Below the dust box of a floor robot's pull-out drawer lies its water tank, which must hold 300 ml, never leak, and keep a small pump dry yet reachable from below; 50,000 a year. Measured from the bay's front wall, the centre plane and the joint with the polycarbonate dust box above, the bay is 72 mm wide to each side, or 75 mm from 18.2 mm down, with its rear edge on a 175 mm radius about a point 57.6 mm ahead of the wall, and the space goes 28.5 mm down, or 28 mm from 18.4 mm behind the wall on, where a clip-on mop plate follows; between 36 and 96 mm behind the wall, and 69 mm to each side, that plate leaves 31.1 mm. The pump measures 19 x 40 x 18 mm and draws through a 4 mm strainer, two spring pins meet its contact plate (13.9 mm wide) at the front, on the centre plane and 7 mm down, and a finger pulls the drawer out at the rear, where a skid is screwed on from below, on the centre plane and 107.4 mm behind the wall.

Every seam can leak, so there is only one: the rim, welded to the dust box. That calls for the same polycarbonate, which also shows the water level and stands a drop.

The pump's pocket is moulded in one with the tank and opens downward. Only the strainer's 6 mm hole pierces it to the water, and a silicone grommet seals the strainer there.

The floor covers about 143 cm² and the walls give 26 mm of depth, so 372 ml. The pocket takes 44 ml and a sump over the mop plate adds 22 ml, which makes about 350 ml. The sump also lets the pump reach the last of the water, through a 3 mm tube that leads down from the strainer, whose hole lies 7.6 mm above the sump's floor.

Side walls taper from 2.8 mm at the floor to 2.2 mm at the rim, and the floor is 2 mm. A recess at the rear takes the finger, and two lugs on each side hold the mop plate. The pocket's steel comes from below, and a pin on a slide forms the strainer's hole.

All round the rim stands an energy director, 0.5 mm high and of 60 degrees, which melts into the ultrasonic weld. A plain rim, flat and 2.2 mm wide, would melt in patches and could leak. The model shows the rim as moulded: the melt's fine bead under the seam forms only in welding, and in the mould it would be an undercut.

The model, in FreeCAD:

```python
"""Water tank, as moulded. 350 ml; the dust box is welded on as its roof, and the energy director round the rim melts into the weld.
X runs forward, Y to the left and Z up. The bay's front wall is at x = -57.6, the centre plane at y = 0 and the joint with the dust box at z = 70.5."""

import math
import FreeCAD as App
import Part
from FreeCAD import Vector


def polar(r, angle, x=0.0, y=0.0):
    return x + r * math.cos(math.radians(angle)), y + r * math.sin(math.radians(angle))


SIDES = (1, -1)
DRAFT = 0.7
WALL = 2.0
THICK = 2.4
SHELL = 2.5
LEAN = math.tan(math.radians(DRAFT))
S_PILOT = 1.75
S_BOSS = 4.8
LEAD_IN = 0.3
BIN_FRONT = -58
BIN_R = 174
TANK_HALF = 72
TANK_Z = 42.5
BOX_Z = 70.5
TANK_FLOOR = TANK_Z + WALL
GRIP = (-161, 17)  # the finger's recess in the tank: its back, its half width
POCKET = (-93, BIN_FRONT - 2.2, -10, 39)
POCKET_ROOF = 66.3
PUMP_SCREW = (-80, 28)
HATCH_SCREW = (-85, 17)
PUMP_Z = 60.4
PUMP_PORTS = [(32, 11.4), (22, 7)]
GROMMET_D = 6
INLET_Y, INLET_Z = PUMP_SCREW[1] - PUMP_PORTS[0][0], PUMP_Z - PUMP_PORTS[0][1]
MOP_Z = 37
MOP_HOOK_X = (-92, -142)
MOP_LUG = 48.9
SKID_SCREW = (-165, 0)
SUMP, SUMP_Z = (-153, -96, 68), MOP_Z + THICK  # the tank's floor dips onto the mop plate: rear, front, half width


def chain(*points):
    """A closed outline: a point leads on in a line, a list [through, to] in an arc."""
    edges, at = [], points[0]
    for p in (*points[1:], points[0]):
        to = p[1] if isinstance(p, list) else p
        if math.hypot(to[0] - at[0], to[1] - at[1]) > 1e-6:
            if isinstance(p, list):
                edges.append(Part.Arc(Vector(*at, 0), Vector(*p[0], 0), Vector(*to, 0)).toShape())
            else:
                edges.append(Part.LineSegment(Vector(*at, 0), Vector(*to, 0)).toShape())
            at = to
    return Part.Wire(edges)


def bend(x, y, r, start, end):
    """The points of an arc about (x, y), for a chain."""
    return [polar(r, start, x, y), [polar(r, (start + end) / 2, x, y), polar(r, end, x, y)]]


def rect(x0, x1, y0, y1, r=0):
    """Like every outline here, a function that gives the wire drawn in by d."""
    (x0, x1), (y0, y1) = sorted((x0, x1)), sorted((y0, y1))

    def outline(d):
        if not r:
            return chain((x0 + d, y0 + d), (x1 - d, y0 + d), (x1 - d, y1 - d), (x0 + d, y1 - d))
        return chain(*bend(x1 - r, y1 - r, r - d, 0, 90), *bend(x0 + r, y1 - r, r - d, 90, 180),
                     *bend(x0 + r, y0 + r, r - d, 180, 270), *bend(x1 - r, y0 + r, r - d, 270, 360))
    return outline


def loft(wire0, z0, wire1, z1):
    return Part.makeLoft([wire0.translated(Vector(0, 0, z0)), wire1.translated(Vector(0, 0, z1))], True, True)


def drawn(outline, z0, z1, draft=DRAFT):
    """An extrusion with draft: it has the sketch's size at z0 and narrows toward z1."""
    return loft(outline(0), z0, outline(math.tan(math.radians(draft)) * abs(z1 - z0)), z1)


def rib(x0, x1, y0, y1, root, tip):
    return drawn(rect(x0, x1, y0, y1), root, tip)


def boss(x, y, d, root, tip):
    """A drafted pin: d across at its tip."""
    return Part.makeCone(d / 2 + LEAN * abs(tip - root), d / 2, abs(tip - root), Vector(x, y, root), Vector(0, 0, 1 if tip > root else -1))


def pilot(x, y, d, mouth, end):
    """A cored hole with a lead-in and draft, d across halfway down."""
    way, taper = 1 if end > mouth else -1, LEAN * abs(end - mouth) / 2
    axis = Vector(0, 0, way)
    lead = Part.makeCone(d / 2 + taper + LEAD_IN, d / 2 + taper, LEAD_IN + 0.01, Vector(x, y, mouth - way * 0.01), axis)
    core = Part.makeCone(d / 2 + taper, d / 2 - taper, abs(end - mouth) - LEAD_IN, Vector(x, y, mouth + way * LEAD_IN), axis)
    return lead.fuse(core)


def twins(*solids):
    """Features of the left side, and their mirror images on the right."""
    return [*solids, *(s.mirror(Vector(0, 0, 0), Vector(0, 1, 0)) for s in solids)]


def rear_tangent(big, r, y):
    """An arc of radius r that runs into the rear arc from inside: its centre's x, and the angle where they meet."""
    x = -math.sqrt((big - r) ** 2 - y ** 2)
    return x, math.degrees(math.atan2(y, x))


def bin_corners(inset, d):
    """The left and the right corners, and the angle at which the rear arc starts."""
    r = max(5 - inset * 0.8, 1)
    front, y = BIN_FRONT - inset - r, TANK_HALF - inset - r
    x, a = rear_tangent(BIN_R - inset, r, y)
    left = bend(front, y, r - d, 0, 90) + bend(x, y, r - d, 90, a)
    right = bend(x, -y, r - d, 360 - a, 270) + bend(front, -y, r - d, 270, 360)
    return left, right, a


def grip_points(inset, d):
    """The recess in which a finger draws the bin out, from the rear arc and back to it, and the angle at which it starts."""
    lip, r = max(3.5 - inset, 1), 2 + inset
    y = GRIP[1] + inset + lip
    x, b = rear_tangent(BIN_R - inset, lip, y)
    back, side = GRIP[0] + inset - r, GRIP[1] + inset - r
    points = (bend(x, y, lip - d, b, 270) + bend(back, side, r + d, 90, 0)
              + bend(back, -side, r + d, 0, -90) + bend(x, -y, lip - d, 90, 360 - b))
    return points, b


def bin_outline(inset=0):
    def outline(d):
        left, right, a = bin_corners(inset, d)
        r = BIN_R - inset - d
        return chain(*left, [polar(r, 180), polar(r, 360 - a)], *right)
    return outline


def tank_outline(inset):
    """The tank, with the recess in which a finger draws the bin out."""
    def outline(d):
        left, right, a = bin_corners(inset, d)
        grip, b = grip_points(inset, d)
        r, middle = BIN_R - inset - d, (a + b) / 2
        return chain(*left, [polar(r, middle), polar(r, b)], *grip, [polar(r, 360 - middle), polar(r, 360 - a)], *right)
    return outline


def grip_room():
    """The recess above the floor, open to the rear."""
    def outline(d):
        grip, _ = grip_points(0, d)
        x, y = grip[0]
        return chain((x * 1.05, y * 1.05), *grip, (x * 1.05, -y * 1.05))
    top = BOX_Z + 1
    return loft(outline(LEAN * (TANK_FLOOR - TANK_Z)), TANK_FLOOR, outline(LEAN * (top - TANK_Z)), top)


def sump(inset):
    x0, x1, half = SUMP
    return rect(x0 + inset, x1 - inset, -half + inset, half - inset, 5 - inset)


def pocket_room(grow=0):
    x0, x1, y0, y1 = POCKET
    return rect(x0 - grow, x1 + min(grow, 1.2), y0 - grow, y1 + grow, 1 + grow)


def contact_slot():
    return rib(BIN_FRONT - 4, BIN_FRONT + 1, -7.3, 7.3, TANK_Z, POCKET_ROOF)


def grommet_hole():
    return Part.makeCylinder(GROMMET_D / 2, WALL + 1.5, Vector(POCKET[0] - WALL - 0.5, INLET_Y, INLET_Z), Vector(1, 0, 0))


def tank_body():
    """The pump's pocket is moulded in one with it and opens downward, so the rim is the only seam."""
    floor, (x0, _, y0, y1) = TANK_FLOOR, POCKET
    tank = drawn(bin_outline(), TANK_Z, BOX_Z).cut(grip_room())
    tank = tank.fuse(drawn(sump(0), TANK_Z, SUMP_Z)).removeSplitter()
    tank = tank.cut(drawn(tank_outline(SHELL), BOX_Z + 1, floor)).cut(drawn(sump(WALL), floor, SUMP_Z + WALL))
    tank = tank.fuse([drawn(pocket_room(WALL), TANK_Z, POCKET_ROOF + WALL), boss(*SKID_SCREW, S_BOSS, floor, floor + 6),
                      *twins(*[rib(x - 6.1, x + 6.1, TANK_HALF - 1, TANK_HALF + 1.3, TANK_Z, MOP_LUG) for x in MOP_HOOK_X],
                             *[rib(x + s * 4.4, x + s * 6, TANK_HALF - 1, TANK_HALF + 1.2, MOP_LUG, MOP_LUG + 2.6)
                               for x in MOP_HOOK_X for s in SIDES])]).removeSplitter()
    tank = tank.cut(drawn(pocket_room(), TANK_Z, POCKET_ROOF)).cut(contact_slot())
    # Bosses of pump and hatch, and four ribs on which the hatch lies
    tank = tank.fuse([boss(*PUMP_SCREW, S_BOSS, POCKET_ROOF + 1, PUMP_Z), boss(*HATCH_SCREW, S_BOSS - 0.4, POCKET_ROOF + 1, floor + WALL),
                      *[rib(x - 0.9, x + 0.9, y - 1.4, y + 1.7, POCKET_ROOF + 1, floor)
                        for x in (x0 + 12, x0 + 28) for y in (y0, y1 - 0.3)]]).removeSplitter()
    for hole in (pilot(*PUMP_SCREW, S_PILOT, PUMP_Z, POCKET_ROOF), pilot(*HATCH_SCREW, S_PILOT, floor + WALL, floor + 14),
                 pilot(*SKID_SCREW, S_PILOT, TANK_Z, floor + 4.6), grommet_hole()):
        tank = tank.cut(hole)
    return tank


# The energy director: flanks at 60 degrees to each other, 0.8 wide at its foot and 0.2 at its tip
director = drawn(tank_outline(1), BOX_Z, BOX_Z + 0.5, 30).cut(drawn(tank_outline(1.8), BOX_Z, BOX_Z + 0.5, -30))

result = tank_body().fuse(director).removeSplitter()
Part.show(result)
```
